This is the rotating output of a planetary joint actuator. It passes up to 30 N m to the next link of a walking robot. Depths count from its output face.

- The housing's lip surrounds it: bore 57.7 mm, from 0.5 to 3.5 mm deep.
- The output bearing's inner ring, 50 mm bore and 5 mm wide, starts at 3.5 mm. A planet cage clamps it from behind with three M3 screws on a 40 mm circle, at 60°, 180° and 300°.
- Three hardened 5 mm pins on a 28.8 mm circle, at 0°, 120° and 240°, carry the planets behind. They stand 3 mm proud in front and enter the link's 5.05 mm holes.
- The link is held by six M4 screws on a 30 mm circle, from 30° in steps of 60°.
- The sun shaft's front bearing, 11 mm outside and 5 mm wide, sits in the centre from behind.

Grease must stay in, yet the joint must turn freely by hand. Make 240 a year.

Everything here runs true to one axis, so I turn the bearing seats and seal surface in one chucking, then mill the holes. At 30 N m each pin carries 30 / (3 x 0.0144) = 694 N, and only 3.1 mm of metal separates a pin from the next M4 thread. I choose 7075-T6 for its strength there.

The bearing journal is 4.9 mm long against a 5 mm ring, so the cage clamps the ring and not the flange. A 54 mm shoulder backs it.

The rim is 57.5 mm, leaving 0.1 mm all round to the housing's lip. A groove 0.7 mm deep and 1 mm wide holds a collar of grease in that gap. This seals without a rubbing lip. The centre stays closed, with 2.9 mm of metal in front of the shaft bearing's recess.

The pin holes are reamed to 4.97 mm for a press fit and held to a position of 0.02 mm, so any link fits.

CAD program (CadQuery, mm):

```python
"""Output flange. Its output face lies at z = 2 and looks toward +z, so a depth d in the brief is z = 2 - d."""

import math
import cadquery as cq

LEAD_IN = 0.3
PRESS = 0.03
BEARING_PRESS, JOURNAL_PRESS = 0.008, 0.005  # of a bearing in its seat (M7) and on its journal (k5); shoulders hold it


def polar(r, angle):
    return (r * math.cos(math.radians(angle)), r * math.sin(math.radians(angle)))


def bolt_circle(d, angles):
    return [polar(d / 2, a) for a in angles]


FACE_Z = 2
ROLLER_ID = 50
ROLLER_W = 5
ROLLER_Z = -1.5
ROLLER_LIP = 57.7
CLAMP_GAP = 0.1  # the cage bears on the output bearing's inner ring, which may be 0.075 narrow, and stays this clear of the flange
CLAMP_Z = ROLLER_Z - ROLLER_W
FLOOR_Z = CLAMP_Z + CLAMP_GAP
ROLLER_JOURNAL = ROLLER_ID + JOURNAL_PRESS
SEAL_GAP, GREASE_GROOVE, GREASE_Z = 0.1, (0.7, 1), 0  # gap seal between flange and housing's lip, with a groove that holds a collar of grease
FLANGE_D = ROLLER_LIP - 2 * SEAL_GAP
SHOULDER_D = 54
OUTPUT_PCD = 30
PIN_D = 5
MODULE = 0.6
SUN_TEETH = 12
PLANET_TEETH = 36
ORBIT = MODULE * (SUN_TEETH + PLANET_TEETH) / 2
PLANET_ANGLES = (0, 120, 240)
PINS = bolt_circle(2 * ORBIT, PLANET_ANGLES)
OUTPUT_HOLES = bolt_circle(OUTPUT_PCD, range(30, 360, 60))
CAGE_HOLES = bolt_circle(40, (60, 180, 300))
NOSE_BEARING = (5, 11, 5)
NOSE_SEAT = NOSE_BEARING[1] - BEARING_PRESS
PIN_SEAT = PIN_D - PRESS
NOSE_Z = FLOOR_Z + NOSE_BEARING[2]
NOSE_RELIEF = (8, 0.5)
FLANGE_SECTION = [
    (0, FACE_Z), (FLANGE_D / 2, FACE_Z, 0.5),
    (FLANGE_D / 2, GREASE_Z + GREASE_GROOVE[1] / 2), (FLANGE_D / 2 - GREASE_GROOVE[0], GREASE_Z + GREASE_GROOVE[1] / 2),
    (FLANGE_D / 2 - GREASE_GROOVE[0], GREASE_Z - GREASE_GROOVE[1] / 2), (FLANGE_D / 2, GREASE_Z - GREASE_GROOVE[1] / 2),
    (FLANGE_D / 2, ROLLER_Z + 0.3), (SHOULDER_D / 2, ROLLER_Z + 0.3), (SHOULDER_D / 2, ROLLER_Z),
    (ROLLER_JOURNAL / 2, ROLLER_Z), (ROLLER_JOURNAL / 2, FLOOR_Z, LEAD_IN), (NOSE_SEAT / 2, FLOOR_Z, LEAD_IN), (NOSE_SEAT / 2, NOSE_Z),
    (NOSE_RELIEF[0] / 2, NOSE_Z), (NOSE_RELIEF[0] / 2, NOSE_Z + NOSE_RELIEF[1]), (0, NOSE_Z + NOSE_RELIEF[1])]


def chamfered(section):
    """The corner points of a turned section, with its chamfers cut."""
    points = []
    for before, corner, after in zip(section[-1:] + section, section, section[1:] + section[:1]):
        if len(corner) == 2:
            points.append(corner)
            continue
        for other in (before, after):
            share = corner[2] / math.dist(corner[:2], other[:2])
            points.append(tuple(c + (o - c) * share for c, o in zip(corner[:2], other)))
    return points


result = (
    cq.Workplane("XZ")
    .polyline(chamfered(FLANGE_SECTION))
    .close()
    .revolve(360, (0, 0), (0, 1))
    .faces(">Z")
    .workplane(origin=(0, 0, FACE_Z))
    .pushPoints(OUTPUT_HOLES)
    .hole(4)
    .pushPoints(CAGE_HOLES)
    .hole(3)
    # reamed holes with their lead-in
    .pushPoints(PINS)
    .cskHole(PIN_SEAT, PIN_SEAT + 2 * LEAD_IN, 90)
)
```
